Motor leads have to cross a cooling-air gap on their way up into a terminal box. This tube guides and protects them.

- Below: a 25 mm hole in the motor frame's wall, 12 mm thick.
- Above: a 25 mm hole in the box's floor, 8 mm thick. The gap between the two is 13 mm.
- A cowl wall with a 30 mm hole stands in the gap.
- At most three leads of 6 mm and one of 2.5 mm pass through, and they must not chafe.
- Both ends must keep out splashes and dust carried by the air.
- The frame reaches about 65 °C in normal duty.
- It is dropped in by hand before the box goes on, and nothing else may be needed to hold it.
- Two per machine, 80 a year.

Since the box closes over the tube, a collar can hold it. The collar is 29 mm across, to pass the cowl's hole, and 12.5 mm long, so it lies in the 13 mm gap with 0.5 mm to spare.

The ends are 24.8 mm across. The lower one reaches 9 mm into the frame's wall and the upper one 7.5 mm into the floor, so neither stands out inside. Each has a groove for a 21 x 2 O-ring. The groove leaves 1.6 mm for the 2 mm cord, a squeeze of a fifth.

The 19 mm bore takes the bundle easily: three 6 mm leads fit in a 13 mm circle. Its ends have 1 mm chamfers, so the insulation meets no sharp edge.

Acetal insulates and turns cleanly from rod. For 80 pieces a year a mould isn't worth its price.

CAD program (CadQuery, mm):

```python
"""Cable duct."""

import cadquery as cq

EDGE = 0.5  # lead-in on every turned edge

DUCT_D = 25
DUCT_BORE = 19
DUCT_LOW, DUCT_COLLAR, DUCT_HIGH = 9, (29, 12.5), 8  # the collar is shut in between frame and terminal box
DUCT_RING = (21, 2)  # an O-ring in each end, squeezed by a fifth
DUCT_LENGTH = DUCT_LOW + DUCT_COLLAR[1] + DUCT_HIGH

collar = (
    cq.Workplane("XY", origin=(0, 0, DUCT_LOW))
    .circle(DUCT_COLLAR[0] / 2)
    .extrude(DUCT_COLLAR[1])
    .edges("%CIRCLE")
    .chamfer(EDGE)
)

duct = (
    cq.Workplane("XY")
    .circle((DUCT_D - 0.2) / 2)
    .extrude(DUCT_LENGTH)
    .edges("%CIRCLE")
    .chamfer(EDGE)
    .union(collar)
    .faces(">Z")
    .workplane()
    .hole(DUCT_BORE)
    .faces("<Z or >Z")
    .edges(cq.selectors.RadiusNthSelector(0))
    .chamfer(1)
)

for z in (4, DUCT_LENGTH - 4):
    groove = (
        cq.Workplane("XY", origin=(0, 0, z - 1.35))
        .circle(DUCT_D / 2)
        .circle((DUCT_D - 1.6 * DUCT_RING[1]) / 2)
        .extrude(2 * 1.35)
    )
    duct = duct.cut(groove)

result = duct
```
